- Joins a feed slide to the carriage above it, at a skew angle, in a paper gripper.
- Origin: the feed slide's middle; x along its stroke. In mm.
- Carriage above: four M6 threads at (±40.3, ∓55.9) and (±68.8, ∓3.1), reached from below.
- Feed slide below: M6 screws at (±55, ±54), driven upward through its 7 mm feet. The feet are 14 mm wide in x and 124 mm long in y; between and beyond them its body stays 7 mm clear of the plate.
- The carriage runs on a rail whose underside is 15 mm above the carriage's lower face. A clamp on the feed slide rises up to 30.6 mm above the slide's feet and must pass under the rail.
- Load: 1,250 N, hanging 130 mm to one side in y.
- Paper dust.
- 1,000 a year.

Height decides this plate. The clamp needs 30.6 mm and the rail gives 15, so the plate must add more than 15.6 mm. I take 20 mm, which leaves the clamp more than 4 mm under the rail. A 12 mm plate would let it strike.

That thickness makes the rest easy. The load's 163 Nm puts about 750 N on each of two of the slide's screws, 108 mm from their partners, and its weight adds 310 N to each: 1,060 N. The carriage's screws stand only 60 mm apart one way, so the worst of them bears about 1,800 N. That is 90 MPa in an M6 screw, which is still little. The tapped holes go right through 20 mm of 6061, so the threads are never short.

The two hole patterns are skewed against each other, and no hole's centre comes nearer than 14 mm to the next. The carriage's screws pass down to the lower face, where their 6 mm heads fit into the 7 mm gap over the slide's body. No counterbores are needed.

The outline is a plain 160 × 132 mm with 12 mm corners, laser-cut, drilled and anodised.

The part in CadQuery (millimetres):

```python
"""Drive plate."""

import math
import cadquery as cq

CLEAR = {3: 3.4, 4: 4.5, 5: 5.5, 6: 6.6, 8: 9, 10: 11, 12: 13.5, 16: 17.5, 20: 22, 24: 26}
RAIL_X = 335
CARRIAGE_AT = 620
DIAGONAL = math.degrees(math.atan2(RAIL_X, CARRIAGE_AT))

CARRIAGE_BOLTS = (60, 124)
DRIVE_PLATE_T = 20  # it hangs the clamp low enough for the open jaw to pass under the rail
FEED_FEET = (110, 108)

result = (
    cq.Workplane("XY")
    .box(160, 132, DRIVE_PLATE_T, centered=(True, True, False))
    .edges("|Z")
    .fillet(12)
    .faces(">Z")
    .workplane(origin=(0, 0, 0))
    .transformed(rotate=(0, 0, -90 - DIAGONAL))
    .rarray(*CARRIAGE_BOLTS, 2, 2)
    .hole(CLEAR[6])
    .faces(">Z")
    .workplane(origin=(0, 0, 0))
    .rarray(*FEED_FEET, 2, 2)
    .hole(6)
)
```
